Pole piece under a battery vehicle, which drives over a floor charger and stops there.
- Charger pad: sprung, 12 mm across, working 25 to 33 mm above the floor. It slides on from the front; the vehicle may stop 8 mm out in any direction.
- The other pole is 60 mm away, centre to centre.
- Seat: a plastic block with an 8.2 mm hole. The seat faces down, 37 mm above the floor, and may be recessed. The block is 19 mm thick there.
- Above the block, a cable lug for an M8 stud, 2 mm thick, must be clamped between two nuts 6.8 mm high.
- 25 A at 48 V for about two hours, several thousand times.
- Dry, dusty air. 200 a year.

The pad needs a flat of at least 12 + 2 x 8 = 28 mm. The head gives 32 mm inside a 4 mm chamfer, so it is 40 mm across, and 20 mm remains between the poles. The chamfer leads the sliding pad down onto the face.

- An 8 mm thick head puts the face 29 mm above the floor, in the middle of the pad's travel.
- The 8 mm stem is 38 mm long: 19 through the block, 15.6 for two nuts and the lug, and 3.4 to spare.
- Head and stem are one piece, so the current crosses no joint between them. At 25 A the thread's core of about 33 mm² carries under 1 A/mm².
- Free-cutting brass, turned from bar, conducts well and machines fast. 5 µm of nickel keeps the face from tarnishing.

The part in build123d (millimetres):

```python
"""Charge contact. z = 0 is the face that meets the block's seat; z points down at the floor, so the part is drawn head up."""

from build123d import *

CONTACT_D = 40


def half_section(section):
    """The sketch of a turned piece from its corners: (diameter, z) or (diameter, z, chamfer)."""
    with BuildSketch(Plane.XZ) as sketch:
        Polygon(*[(d / 2, z) for d, z, *_ in section], align=None)
        for d, z, *broken in section:
            if broken:
                chamfer(sketch.vertices().sort_by_distance((d / 2, z, 0))[0], broken[0])
    return sketch.sketch


CONTACT_HEAD = 8
CONTACT_STEM = 38
CONTACT_SECTION = [(0, CONTACT_HEAD), (CONTACT_D, CONTACT_HEAD, 4), (CONTACT_D, 0, 0.5), (8, 0), (8, -CONTACT_STEM, 1), (0, -CONTACT_STEM)]

with BuildPart() as contact:
    revolve(half_section(CONTACT_SECTION), Axis.Z)

result = contact.part
```
